- Catches grease from the open gears under a lift's deck, so that it doesn't fall on the electrics below.
- Datum: the deck's underside, at the central pinion's axis; x toward the tail.
- Three gears, 164 over the teeth, turn at x, y = (60, ±104) and (−120, 0). The lowest moving part is the pinion's screw head, 34.4 below the deck.
- Cables need the space from 43 below the deck. The rubber of one cable clip, at x, y = (90, 183), reaches up to 39.9 below it.
- Side frames stand at y = ±193.
- Cable windows in the deck must stay open: their nearest corners are at (−205, ±63) and (−110, ±118), and another pair begins at x = 174.
- M5 threads in the deck at (162, ±130) and (−222, ±30).
- Taken off from below for greasing, with the lift out of the vehicle. 40 a year.

Nothing loads this pan but its own weight and some grease, so 1.5 mm 5052 sheet is enough, laser-cut and bent.

It is 39 mm deep. The floor's upper face is 37.5 mm below the deck, 3 mm clear of the pinion's screw, and the underside stays out of the cables' space and 0.9 mm above the clip.

The outline follows the three gears with 3.6 to 4.6 mm inside the walls. Two slanting sides cut off the corners where the cable windows are. The two sides along the frames stand 2 mm from them, which leaves no room for flanges, so only the two end walls have them, 22 mm wide with two screws each. The other walls stop 0.5 mm short of the deck, so the flanges seat first.

The walls are separate flaps with open corners. That holds stiff grease but would not hold oil.

The model, in CadQuery:

```python
"""Gear pan. Shuts the lift's gears in under the deck, and keeps their grease off the electrics.

z = 0 is the underside of the pan's floor, 39 below the deck's underside; z points up."""

import math
import cadquery as cq

SIDES = (-1, 1)


def both_sides(points):
    return [(x, s * y) for s in SIDES for x, y in points]


SHEET_R, FOOT_W = 2, 22
GEAR_PAN = [(148, -191), (148, 191), (35, 191), (-208, 51), (-208, -51), (35, -191)]
PAN_H, PAN_T, PAN_FLANGES, PAN_SCREWS = 39, 1.5, (0, 3), both_sides([(162, 130), (-222, 30)])
METRIC = {3: (0.5, 3.4, 6.5), 4: (0.7, 4.5, 8), 5: (0.8, 5.5, 10), 6: (1, 6.6, 11), 8: (1.25, 9, 15), 10: (1.5, 11, 18), 12: (1.75, 13.5, 20)}


def facet(a, b, along):
    """The plane across a wall's facet from a to b: x points into the pan, y up."""
    way = (cq.Vector(b) - cq.Vector(a)).normalized()
    return cq.Plane(cq.Vector(a) + way * along, cq.Vector(0, 0, 1).cross(way), way)


bend, path, top = PAN_T + SHEET_R, GEAR_PAN + GEAR_PAN[:1], PAN_H - PAN_T

pan = cq.Workplane("XY").polyline(GEAR_PAN).close().offset2D(-bend, "intersection").extrude(PAN_T)

for k, (a, b) in enumerate(zip(path, path[1:])):
    section = cq.Workplane(facet(a, b, bend + 1))
    if k in PAN_FLANGES:
        section = (
            section.moveTo(-FOOT_W, top)
            .lineTo(-SHEET_R, top)
            .tangentArcPoint((0, top - SHEET_R), relative=False)
        )
    else:
        section = section.moveTo(0, PAN_H - 0.5)
    section = (
        section.lineTo(0, bend)
        .tangentArcPoint((bend, 0), relative=False)
        .lineTo(bend + 1, 0)
        .lineTo(bend + 1, PAN_T)
        .lineTo(bend, PAN_T)
        .tangentArcPoint((PAN_T, bend), relative=False)
    )
    if k in PAN_FLANGES:
        section = (
            section.lineTo(PAN_T, PAN_H - bend)
            .tangentArcPoint((PAN_T - bend, PAN_H), relative=False)
            .lineTo(-FOOT_W, PAN_H)
        )
    else:
        section = section.lineTo(PAN_T, PAN_H - 0.5)
    pan = pan.union(section.close().extrude(math.dist(a, b) - 2 * (bend + 1)))

screws = cq.Workplane("XY").pushPoints(PAN_SCREWS).circle(METRIC[5][1] / 2).extrude(PAN_H + 1)

result = pan.cut(screws)
```
